- Removable bottom of a pool cleaner, with its inlet. The owner opens it without tools and can't refit it wrongly.
- Datum: floor under the dome's axis.
- Dome skirt: 149 mm bore from z 14 up. Pockets at ±x, 32 mm wide and 1.4 mm deep, have floors at z 17. Four ribs, 1.7 mm thick, stand at y ±45, outside x ±55, z 15 to 26.
- A soft ring round it has a 171 mm recess with its roof at z 11.8. Suction may lift the plate onto that.
- On top stands a filter with a 128 mm rim, free to turn.
- A flap with 4 mm pins, 27 mm over their ends, hinges at y −24, z 28. Its 40 mm leaf, 2 mm thick, shuts the inlet and opens 55°. The flap's neck, 18 mm wide, runs on 10 mm behind the hinge as its tail.
- Debris to 6 mm arrives over the floor. Nothing hard may touch it.
- Load: 85 N downward when lifted out. It should sink. Chlorine.
- 50,000 a year.

Dense PVC helps the cleaner stay down, and one straight-pull moulding forms sole, inlet and catches.

The sole lies 8.5 mm up and rises toward a 32 mm inlet, so a 6 mm stone gets there. The lowest hard points, the clips' tips, stay 3 mm off the floor.

Two clip legs, 28 mm wide and 1.6 mm thick, hang in hoods that keep dirt from bypassing the filter. Their four barbs catch 1.1 mm: 85 N on 27 mm² is 3 MPa. About 8 N on a tab frees a clip: 8 × 32 mm / 12 mm³ ≈ 21 MPa at its root. A lip on each tab lets the same finger draw the plate out.

Four flared slots take the skirt's ribs from 5° either way. At a wrong angle the upstand meets the ribs and the plate stays visibly proud.

The flap's pins snap down into open forks whose throats are 0.8 mm under the pin. Two ramps stop it at 55°.

The model, in build123d:

```python
"""Base plate."""

import math
from build123d import *

WALL = 2.5
LOW_DRAFT = math.tan(math.radians(0.6))
PLAY = 0.2
DOME_R = 77
RIM_Z = 14
CROWN_Z = 50
DOME_IN = DOME_R - WALL
STAY_T = 1.6
KEY_Y = 45
KEY_FLARE = 6
FOOT_R = 90
LEDGE_Z = 11.8
PLATE_Z, PLATE_T, PLATE_R, DISH_R, DISH_H, UPSTAND_Z, UPSTAND_T = 8.5, 4, 84, 58, 2, 25, 3
PLATE_TOP, BRIM_TOP, UPSTAND_R = PLATE_Z + PLATE_T, LEDGE_Z - 0.3, DOME_IN - 0.35  # suction lifts its brim onto the foot ring's ledge, which seals it
INLET_R, INLET_Z, INLET_T = 16, 26, 2.6
GRIP_Y, GRIP_Z, GRIP_T = (24, 46, 62), 3.5, 2.2  # two ribs along the way of travel to pull it out by: start, knee, end
CLIP_X, CLIP_W, CLIP_T, CLIP_ROOT_Z, CLIP_TIP_Z = 71.8, 28, 1.6, 35, 3
PULL_W, PULL_OUT, PULL_T = 15, 2.5, 1.4  # the clip's finger tab and its lip
BARB_Z = 17
BARB_H = 5.5
BARB_R = 75.6
WELL_X, WELL_W, WELL_WALL, NEST_H = 66.6, 32, 2.1, 5
HINGE_Y = -24
FLAP_T = 2
FLAP_NECK = 18
FLAP_TAIL = 10
PIN_D = 4
FLAP_OPEN = 55
HINGE_Z, FORK_X, FORK_W, FORK_ARM, FORK_HOOK, FORK_SLIT = INLET_Z + FLAP_T, FLAP_NECK / 2 + 0.3, 4.4, 2.3, 1.2, 1.5
RAMP_X, RAMP_T = 5, 2
FILTER_RIM_R = 64


def turned(profile, zero=0, rounds=()):
    """A solid of revolution about z from its corners (r, z + zero); rounds: (corner, radius)."""
    corners = [(r, z - zero) for r, z in profile]
    with BuildPart() as solid:
        with BuildSketch(Plane.XZ) as section:
            Polygon(*corners, align=None)
            for corner, radius in rounds:
                fillet(section.vertices().sort_by_distance(corners[corner])[0], radius)
        revolve(axis=Axis.Z)
    return solid.part


def prism(plane, corners, amount, both=False):
    """A polygon on a plane, extruded along the plane's normal."""
    with BuildPart() as solid:
        with BuildSketch(plane):
            Polygon(*corners, align=None)
        extrude(amount=amount, dir=plane.z_dir, both=both)
    return solid.part


def web(outline, x, thick, root, tip):
    """A plate across x with that outline (y, z), which thins from the height root to the height tip for draft."""
    thin = thick / 2 - abs(tip - root) * LOW_DRAFT
    return prism(Plane.YZ.offset(x), outline, thick, True) & prism(Plane.XZ, [(x - thick / 2, root), (x + thick / 2, root), (x + thin, tip), (x - thin, tip)], PLATE_R, True)


def tapered(half, low, high, way=1):
    """A slab along x, half wide at z = low, that narrows upward for draft; way -1: it widens."""
    top = half - way * (high - low) * LOW_DRAFT
    return prism(Plane.YZ, [(-half, low), (half, low), (top, high), (-top, high)], FOOT_R)


def clip_face(z):
    """The x of the right well's outer face, which its clip continues."""
    return CLIP_X + (CLIP_ROOT_Z - z) * LOW_DRAFT


def well():
    """The hood that the right clip hangs in. The dome's skirt shuts its open side, so that no dirt passes the filter."""
    top, back = CLIP_ROOT_Z + WELL_WALL, WELL_X - WELL_WALL
    with BuildPart() as hood:
        add(prism(Plane.XZ, [(back, PLATE_TOP), (clip_face(PLATE_TOP), PLATE_TOP), (clip_face(top), top), (back + 0.4, top)], WELL_W, True))
        add(tapered(WELL_W / 2 + WELL_WALL, PLATE_TOP, top), mode=Mode.INTERSECT)
        Cone(UPSTAND_R + 0.1, UPSTAND_R - 1, top, align=(Align.CENTER, Align.CENTER, Align.MIN), mode=Mode.INTERSECT)
    return hood.part


def well_room():
    """The room in the hood, and the notch in the plate's rim where a finger reaches the clip."""
    outline = [(WELL_X, 0), (PLATE_R + 2, 0), (PLATE_R + 1.5, CLIP_ROOT_Z), (WELL_X + 0.4, CLIP_ROOT_Z)]
    return prism(Plane.XZ, outline, WELL_W, True) & tapered(WELL_W / 2, 0, CLIP_ROOT_Z)


def pull_lane():
    """The width of the right clip's finger tab, which stays open between the barbs for the steel that forms its lip."""
    return tapered(PULL_W / 2, CLIP_TIP_Z - 1, CLIP_ROOT_Z + 2, -1)


def clip():
    """The right clip. A pull on the plate swings its two barbs into their pocket; 8 N on its tab let them go, and the same finger draws the plate out by the lip."""
    root, back, lip_z = CLIP_ROOT_Z + 1, CLIP_X - CLIP_T, CLIP_TIP_Z + PULL_T
    out = clip_face(lip_z) + PULL_OUT
    outline = [(clip_face(CLIP_TIP_Z) - CLIP_T, CLIP_TIP_Z), (out, CLIP_TIP_Z), (out, lip_z), (clip_face(lip_z + 0.3), lip_z + 0.3), (clip_face(root), root), (back - 1.5, root), (back - 1.5, CLIP_ROOT_Z), (back, CLIP_ROOT_Z)]
    with BuildPart() as barbs:
        add(turned([(0, BARB_Z), (BARB_R, BARB_Z), (BARB_R, BARB_Z + 0.5), (CLIP_X + 0.6, BARB_Z + BARB_H), (0, BARB_Z + BARB_H)]))
        add(tapered(CLIP_W / 2 - 0.2, BARB_Z, BARB_Z + BARB_H), mode=Mode.INTERSECT)
        split(bisect_by=Plane.YZ.offset(CLIP_X - CLIP_T / 2))
        add(pull_lane(), mode=Mode.SUBTRACT)
    with BuildPart() as leg:
        with BuildSketch(Plane.XZ) as side:
            Polygon(*outline, align=None)
            fillet([side.vertices().sort_by_distance(outline[k])[0] for k in (0, 1, 7)], 0.8)
        extrude(amount=CLIP_W, both=True)
        add(tapered(CLIP_W / 2, BARB_Z, root, -1) + pull_lane(), mode=Mode.INTERSECT)
        add(barbs.part)
    return leg.part


def inlet():
    """The dished sole of the base plate, and its bell-mouthed inlet."""
    return turned([(0, PLATE_Z), (DISH_R, PLATE_Z), (INLET_R + 0.3, PLATE_Z + DISH_H + 0.2), (INLET_R, INLET_Z), (0, INLET_Z)], rounds=[(2, 4)])


def grips():
    """The two ribs under the sole. Their outer ends ramp up, so that they ride over a fold in the liner."""
    (start, knee, end), root = GRIP_Y, PLATE_TOP - 0.2
    rib = web([(start, root), (start + 1.5, GRIP_Z), (knee, GRIP_Z), (end, PLATE_Z + 0.5), (end, root)], 0, GRIP_T, root, GRIP_Z - 1)
    return [rib, rib.mirror(Plane.XZ)]


def key_slots():
    """The two flared slots on the upstand's right side, which find the skirt's keys from 5 degrees either way."""
    half, knee = STAY_T / 2 + 0.4, UPSTAND_Z - KEY_FLARE
    outline = [(-half, RIM_Z), (half, RIM_Z), (half + 0.1, knee), (half + KEY_FLARE, UPSTAND_Z + 1), (-half - KEY_FLARE, UPSTAND_Z + 1), (-half - 0.1, knee)]
    inside = Solid.make_cylinder(UPSTAND_R - UPSTAND_T - 2, CROWN_Z)
    return [Location((0, y, 0)) * prism(Plane.YZ, outline, DOME_R) - inside for y in (KEY_Y, -KEY_Y)]


def about_hinge(corners):
    """Corners (y, z) that are measured from the flap's hinge."""
    return [(HINGE_Y + y, HINGE_Z + z) for y, z in corners]


def fork():
    """The right fork: a cradle in front, and behind it a spring arm with a hook and a lead-in. Its throat is 0.8 under the pin."""
    r, root = PIN_D / 2 + PLAY, PLATE_TOP - HINGE_Z
    back, front, nose = -r - FORK_ARM, r + 2, FORK_HOOK - r
    outline = [(back - 0.3, root), (front + 0.3, root), (front, 3.6), (r + 1, 3.6), (r + 0.05, 1.5), (r, -r), (nose, -r), (nose, 2.7), (nose - 1.8, 4.8), (back, 4.8)]
    return web(about_hinge(outline), FORK_X + FORK_W / 2, FORK_W, PLATE_TOP, HINGE_Z + 6)


def fork_slit():
    """The slit that frees the fork's arm, and through which its hook is moulded from below; it is under 2 mm wide."""
    r, root = PIN_D / 2 + PLAY, PLATE_Z - 1 - HINGE_Z
    outline = [(-r - 0.22, root), (FORK_SLIT - r + 0.22, root), (FORK_SLIT - r, r + 0.05), (-r, r - FORK_HOOK)]
    return web(about_hinge(outline), FORK_X + FORK_W / 2, FORK_W + 0.4, PLATE_Z - 1, HINGE_Z + 6)


def ramp():
    """The right ramp behind the inlet, on which the open flap's tail lies with its whole length."""
    high, low = [tuple(Vector(-t, -FLAP_T).rotate(Axis.Z, FLAP_OPEN))[:2] for t in (2, FLAP_TAIL + 1.5)]
    root, wall = PLATE_TOP - HINGE_Z, -HINGE_Y - INLET_R - 0.6
    return web(about_hinge([(low[0] - 0.3, root), (wall, root), (wall, high[1]), high, low]), RAMP_X, RAMP_T, PLATE_TOP, INLET_Z)


with BuildPart() as plate:
    add(turned([(0, PLATE_Z), (PLATE_R, PLATE_Z), (PLATE_R - 0.03, BRIM_TOP), (UPSTAND_R, BRIM_TOP), (UPSTAND_R - 0.5, UPSTAND_Z - 1), (UPSTAND_R - 1.1, UPSTAND_Z), (UPSTAND_R - UPSTAND_T + 0.3, UPSTAND_Z),
                (UPSTAND_R - UPSTAND_T, PLATE_TOP), (DISH_R, PLATE_TOP), (INLET_R + INLET_T + 0.3, PLATE_TOP + DISH_H), (INLET_R + INLET_T, INLET_Z), (0, INLET_Z)], rounds=[(7, 0.8), (9, 1.2)]))
    add(inlet(), mode=Mode.SUBTRACT)
    nest, top = FILTER_RIM_R + 0.3, PLATE_TOP + NEST_H  # the ring that centres the filter, which fits any way round
    add(turned([(nest, PLATE_TOP), (nest + WELL_WALL, PLATE_TOP), (nest + WELL_WALL - 0.1, top), (nest + 1.2, top), (nest + 0.1, top - 2)]))
    add(grips())
    for solid, mode in ((well(), Mode.ADD), (well_room(), Mode.SUBTRACT), (clip(), Mode.ADD), (fork(), Mode.ADD), (fork_slit(), Mode.SUBTRACT), (ramp(), Mode.ADD), *((slot, Mode.SUBTRACT) for slot in key_slots())):
        add([solid, solid.mirror(Plane.YZ)], mode=mode)

result = plate.part
```
